In a toy walker, a robot's tyre rubs on this wheel and turns it, and the wheel works three legs. 100,000 are needed a year. Datum: wheel axis at the middle of the tyre's track; z outward; mm.

- Tyre: 12 diameter, pressed on with 1.3 N, running at radius 17.
- Axle, fixed: 3.8 diameter, thickened to 4.6 for its first 3.5; shoulder at z -6.6, tip at z 3.0, with barbs standing out 0.4 near the tip.
- Three eyes turn on a common axis at radius 5.8: each 3.5 thick, bore 5.0, 0.2 apart, the first starting at z 3.75. The outermost has a recess in its outer face, 6.3 wide and 0.65 deep, coned to the bore at 0.95.
- A thumb on the robot can put 5 N down on the tread and 5 N up on the middle eye.
- Torque to pass on: 3 mN·m.
- Fitted and removed by hand, indoors, dry.

At 1.3 N and a friction of 0.5, a radius of 17 mm passes 11 mN·m before the tyre slips, against the 3 needed. The tread therefore stays plain. It is drafted 0.6 degrees from its outer edge, so no parting line crosses the tyre's track.

ABS, injection moulded, suits a thin drum: a rim 6 mm wide and a 1.8 mm web, pierced by holes clear of the crank boss.

The middle eye's push acts outboard of the wheel and tries to tilt it. A 3.5 mm sleeve on the inner side makes the bearing about 8.3 mm long and cuts the tilt from 2.4 to 1.6 degrees.

The crank pin is moulded on: 4.8 mm thick, 11 mm long, hollow, and split 7 mm deep, so its prongs strain about 2 % as an eye clicks on. At its root, 5 N × 5.6 mm gives 3 MPa. Two slides close round it. Its boss is cored from behind.

The part in FreeCAD (millimetres):

```python
"""Crank wheel."""

import math
import FreeCAD as App
import Part
from FreeCAD import Vector

DRAFT = 1  # degrees, on moulded walls
FINE_DRAFT = 0.6  # on the tread, the sleeve's bore, and the crank pin's core and slot
SLOPE, FINE_SLOPE = (math.tan(math.radians(angle)) for angle in (DRAFT, FINE_DRAFT))
ROUND = 0.3  # of small edges and inside corners
LEAD = 0.3  # lead-in of pins and bores
PLAY = 0.2  # running clearance on a diameter
CRANK_R = 5.8
THICK = 3.5
END_PLAY = 0.2  # for each eye on a pin: half of it at the shoulder and half under the barb
LAYER = THICK + END_PLAY
TUBE_X = 19.6  # from the robot's middle to midway between the first and the second eye
PIN_D = 4.8
AXLE_D, AXLE_STEP = 3.8, 0.8  # of the crank wheels, and how much thicker at the root, where the sleeve runs
BARB = 0.4  # stands out of each prong and catches by 0.3; lead-in 29 degrees, return face 45, so that the kit pulls apart again
HEAD, HEAD_LAND, HEAD_LEAD, PIN_ROOT = 0.95, 0.1, 0.25, 0.2
RECESS = 0.75  # the head lies sunk in the eye, in a recess this much wider than the neck on each side
SLOT = 1.1
SLOT_DEPTH = 7  # in the crank pin
WHEEL_D, WHEEL_WIDTH = 34, 6
WHEEL_X = 12.25  # from the robot's middle to the middle of its tyre
RIM, WHEEL_WEB, HOLE_ROUND = 1.1, 1.8, 0.2
HUB_D, SLEEVE = 7.2, 3.5  # the hub runs on inward as a sleeve, against the tilting moment of the push on the middle eye
BOSS_D, BOSS_CORE_D = 7.4, 4.2  # under the crank pin
BOSS_Z = TUBE_X - LAYER - WHEEL_X
CRANK_LENGTH, CRANK_CORE, CRANK_SLOT_ANGLE = 3 * LAYER - END_PLAY / 2, 2.8, 65
SECTORS, SECTOR_START = 5, 8
SECTOR_HOLES = [(5.2, 12.7, 0), (4.4, 6.9, 0), (3.7, 13.4, 25), (3.7, 13.4, -25), (3.5, 9.3, 36)]  # diameter, radius, angle
SEAT_D = 6.6  # length of the slot's cutter across the pin


def polar(radius, angle):
    return Vector(radius * math.cos(math.radians(angle)), radius * math.sin(math.radians(angle)), 0)


def polygon_face(points, corners=()):
    """A flat face through the points; the corners with the given indices are rounded."""
    stops = []
    for k, at in enumerate(points):
        if k in corners:
            before = (points[k - 1] - at).normalize()
            after = (points[(k + 1) % len(points)] - at).normalize()
            half = before.getAngle(after) / 2
            start = at + before * (ROUND / math.tan(half))
            end = at + after * (ROUND / math.tan(half))
            middle = at + (before + after).normalize() * (ROUND / math.sin(half) - ROUND)
            stops.append((start, middle, end))
        else:
            stops.append((at,))
    edges = []
    for k, stop in enumerate(stops):
        edges.append(Part.LineSegment(stops[k - 1][-1], stop[0]).toShape())
        if len(stop) == 3:
            edges.append(Part.Arc(*stop).toShape())
    return Part.Face(Part.Wire(edges))


def turned(points, corners=()):
    """A solid of revolution about z, from the (x, z) points of its half section."""
    section = polygon_face([Vector(x, 0, z) for x, z in points], corners)
    return section.revolve(Vector(0, 0, 0), Vector(0, 0, 1), 360)


def pocket(d, depth):
    """The room in a drafted round pocket, from the mouth at z = 0 up to the rounded floor."""
    return turned([(0, 0), (d / 2, 0), (d / 2 - depth * SLOPE, depth), (0, depth)], [2])


def split_pin(length, d=PIN_D):
    """A pivot pin along z, with a barb toward +y and -y.

    Along x the head is no wider than the neck, so it passes the bore once the prongs close.
    """
    r, neck = d / 2, length - HEAD
    head = turned([(0, neck - BARB), (r - 2 * BARB, neck - BARB), (r, neck + BARB), (r, neck + BARB + HEAD_LAND), (r - HEAD_LEAD, length), (0, length)])
    bend = PIN_ROOT * (1 - math.sqrt(0.5))
    start, end = Vector(r + PIN_ROOT, 0, 0), Vector(r, 0, PIN_ROOT)
    arc = Part.Arc(start, Vector(r + bend, 0, bend), end).toShape()
    lines = Part.makePolygon([end, Vector(r, 0, neck + BARB), Vector(0, 0, neck + BARB), Vector(0, 0, 0), start])
    section = Part.Face(Part.Wire([arc] + lines.Edges))
    pin = section.revolve(Vector(0, 0, 0), Vector(0, 0, 1), 360)
    heads = [head.translated(Vector(0, y, 0)) for y in (BARB, -BARB)]
    return pin.multiFuse(heads).removeSplitter()


def pin_core(d, depth):
    """The hollow in a split pin whose tip is at z = 0."""
    return Part.makeCone(d / 2 - depth * FINE_SLOPE, d / 2, depth, Vector(0, 0, -depth))


def pin_hollow(core_d, core_depth, slot_depth, slot_width=SLOT):
    """That hollow with the slot between the prongs, which is rounded at its bottom."""
    top = slot_width / 2
    bottom = top - slot_depth * FINE_SLOPE
    outline = [(-top, 0), (-bottom, -slot_depth), (bottom, -slot_depth), (top, 0)]
    slot = polygon_face([Vector(-SEAT_D / 2, y, z) for y, z in outline], [1, 2])
    return slot.extrude(Vector(SEAT_D, 0, 0)).fuse(pin_core(core_d, core_depth)).removeSplitter()


def eye_bore(d=PIN_D, thick=THICK):
    """The bore of an eye about z = 0, for a pin of diameter d, with a recess for the pin's head at +z and a lead-in at -z."""
    r, face = (d + PLAY) / 2, thick / 2
    recess = [(r, face - HEAD), (r + LEAD, face - HEAD + LEAD), (d / 2 + RECESS - HEAD * SLOPE, face - HEAD + LEAD), (d / 2 + RECESS, face)]
    return turned([(0, -face), (r + LEAD, -face), (r, LEAD - face), *recess, (0, face)])


def wheel_holes():
    """Diameter and centre of the holes in the web; those that would meet the crank boss are left out."""
    holes = [(d, polar(radius, SECTOR_START + angle + k * 360 / SECTORS)) for k in range(SECTORS) for d, radius, angle in SECTOR_HOLES]
    return [(d, at) for d, at in holes if (at - Vector(CRANK_R, 0, 0)).Length > (d + BOSS_D) / 2]


CRANK_SEAT = App.Placement(Vector(CRANK_R, 0, BOSS_Z), App.Rotation(Vector(0, 0, 1), CRANK_SLOT_ANGLE))


def crank_hollow():
    return pin_hollow(CRANK_CORE, CRANK_LENGTH + RIM, SLOT_DEPTH).translated(Vector(0, 0, CRANK_LENGTH))


r, face, web = WHEEL_D / 2, WHEEL_WIDTH / 2, WHEEL_WEB / 2
lean, back = (face - web) * SLOPE, -face - SLEEVE
dish = [(HUB_D / 2 + lean, web), (r - RIM - lean, web), (r - RIM, face)]

# Hub, web and rim; the tread is drafted from its outer edge, so no parting line crosses it
tread = [(r - WHEEL_WIDTH * FINE_SLOPE, -face), (r, face)]
section = [(0, back), (HUB_D / 2 - SLEEVE * SLOPE, back), *((x, -z) for x, z in dish), *tread, *reversed(dish), (HUB_D / 2, face), (0, face)]
wheel = turned(section, [k for k, (x, z) in enumerate(section) if x > 0])
holes = [Part.makeCone(d / 2, d / 2 - WHEEL_WEB * SLOPE, WHEEL_WEB, at + Vector(0, 0, -web)) for d, at in wheel_holes()]
wheel = wheel.cut(holes)
hole_edges = [e for e in wheel.Edges if isinstance(e.Curve, Part.Circle) and math.hypot(e.Curve.Center.x, e.Curve.Center.y) > HUB_D / 2 and abs(abs(e.Curve.Center.z) - web) < 1e-4]
wheel = wheel.makeFillet(HOLE_ROUND, hole_edges)

# Crank boss, cored from the inner side
root, foot = BOSS_D / 2, BOSS_D / 2 + ROUND
boss = turned([(0, -face), (root - lean, -face), (root, -web), (foot, -web), (foot, web), (root, web), (root - (BOSS_Z - web) * SLOPE, BOSS_Z), (0, BOSS_Z)], [2, 5])
wheel = wheel.fuse(boss.translated(Vector(CRANK_R, 0, 0))).removeSplitter()
core = pocket(BOSS_CORE_D, face + BOSS_Z - RIM)
wheel = wheel.cut(core.translated(Vector(CRANK_R, 0, -face)))

# Crank pin
wheel = wheel.fuse(split_pin(CRANK_LENGTH).transformed(CRANK_SEAT.toMatrix())).removeSplitter()
wheel = wheel.cut(crank_hollow().transformed(CRANK_SEAT.toMatrix()))

# Bearing bore: wider in the sleeve, and with its recess carried up through the boss
wheel = wheel.cut(eye_bore(AXLE_D, WHEEL_WIDTH))
bore = (AXLE_D + AXLE_STEP + PLAY) / 2
wheel = wheel.cut(turned([(0, back), (bore + LEAD, back), (bore + SLEEVE * FINE_SLOPE, back + LEAD), (bore, -face), (0, bore - face)]))
wheel = wheel.cut(Part.makeCylinder(AXLE_D / 2 + RECESS, BOSS_Z - face, Vector(0, 0, face)))

result = wheel.removeSplitter()
Part.show(result)
```
